A slotted stay stops a cabinet's door at 100°. This part holds the stay's fixed pin, low down behind the front wall.

- The pin is a shoulder screw with an M5 thread 6 mm long. Its axis is upright, 28.5 mm behind the wall's inner face, and its shoulder seats 66.5 mm above the floor.
- The stay swings just above that seat, so nothing may rise higher.
- A pull of 100 N on the open door, 614 mm from its hinge, acts on the stay at an arm of 136 mm. The pin takes 100 × 614 / 136 = 450 N, about 2 mm above its seat, directed to the right and 36° toward the front.
- A floor lip runs along the wall, 2 mm thick and 23 mm high.
- From 60 mm above the floor upward, the shut door fills the first 16.5 mm behind the wall.
- Floor and wall are steel sheet.
- 60 pieces a year.

The pin stands 66.5 mm above the floor, and the stay pulls it mostly sideways. I use an upright gusset that meets both floor and front wall, with its top folded over to carry the pin. It is 5 mm S235, laser-cut, bent once, tapped M5 and welded in.

The sideways part of the pull is 450 × cos 36° = 364 N. At 68.5 mm above the floor it makes 25 N m. If the 73.5 mm foot carried this alone, the stress would be 25,000 / (73.5 × 5² / 6) = 82 MPa. In 3 mm plate it would be about 227 MPa, almost the yield point of S235. The 5 mm also gives the thread its depth.

A notch, 5 mm deep and 25 mm high, lets the gusset pass the floor lip and still touch both surfaces. The folded top is 30 mm wide and starts 18.5 mm behind the wall, so the shut door clears it by 2 mm. Its flat upper face lets the stay swing across.

The part in build123d (millimetres):

```python
"""Stay bracket. A gusset between the floor and the front wall, whose folded top carries the door stay's pin; built about that pin."""

from math import atan2, cos
from build123d import *

SHEET = 1.5  # painted steel
STOUT = 2.0  # the floor and its lip
PAD = 5.0  # welded plates
CORNER = 4  # radius of the folded top's free corners
CAB_Z = 110
FLOOR_Z, FLOOR_LIP = CAB_Z + STOUT, 25
OPENING_Z, OPENING_H, REVEAL = 372.5, 405, 2
PIVOT_DEPTH = 10
DOOR_STAY_PIN = (-260, 20)
DOOR_STAY_Z = OPENING_Z - OPENING_H / 2 + REVEAL + SHEET + PAD
STAY_BRACKET_REACH, STAY_BRACKET_EDGE, STAY_BRACKET_W, STAY_BRACKET_HEEL = 25, 10, 30, 50


def band(points, t, r):
    """Section of bent sheet, t thick to the left of the points; r, or a corner's third figure, is the inside radius."""
    corners = [Vector(p[0], p[1]) for p in points]
    ways = [(b - a).normalized() for a, b in zip(corners, corners[1:])]
    lefts = [Vector(-way.Y, way.X) for way in ways]
    edges, ends = [], []
    for depth in (0, t):
        here = start = corners[0] + lefts[0] * depth
        for k in range(1, len(points) - 1):
            turn = atan2(ways[k - 1].cross(ways[k]).Z, ways[k - 1].dot(ways[k]))
            inner = points[k][2] if len(points[k]) > 2 else r
            reach = inner + t if turn > 0 else -inner
            middle = (lefts[k - 1] + lefts[k]).normalized()
            centre = corners[k] + middle * (reach / cos(turn / 2))
            arc = [centre - left * (reach - depth) for left in (lefts[k - 1], middle, lefts[k])]
            edges += [Edge.make_line(here, arc[0]), Edge.make_three_point_arc(*arc)]
            here = arc[2]
        end = corners[-1] + lefts[-1] * depth
        edges.append(Edge.make_line(here, end))
        ends.append((start, end))
    face = Face(Wire(edges + [Edge.make_line(a, b) for a, b in zip(*ends)]))
    return face if face.normal_at().Z > 0 else -face


def outline(*points):
    face = Face(Wire.make_polygon(points))
    return face if face.normal_at().Z > 0 else -face


wall, floor, fold = SHEET - PIVOT_DEPTH - DOOR_STAY_PIN[1], FLOOR_Z - DOOR_STAY_Z, -3 * PAD
toe, lip = wall + 2 * STOUT + 1, floor + FLOOR_LIP
front, back = -STAY_BRACKET_EDGE, STAY_BRACKET_W - STAY_BRACKET_EDGE
with BuildPart() as gusset:
    extrude(Plane.XZ.offset(-back) * band([(STAY_BRACKET_EDGE, 0), (-STAY_BRACKET_REACH, 0), (-STAY_BRACKET_REACH, fold)], PAD, PAD), STAY_BRACKET_W)
    fillet(gusset.edges().filter_by(Axis.Z).group_by(Axis.X)[-1], CORNER)
    with BuildSketch(Plane.YZ.offset(-STAY_BRACKET_REACH)):
        add(outline((wall, fold), (wall, lip), (toe, lip), (toe, floor), (STAY_BRACKET_HEEL, floor), (back, fold)))
    extrude(amount=PAD)
    Hole(5 / 2)  # M5

result = gusset.part
```
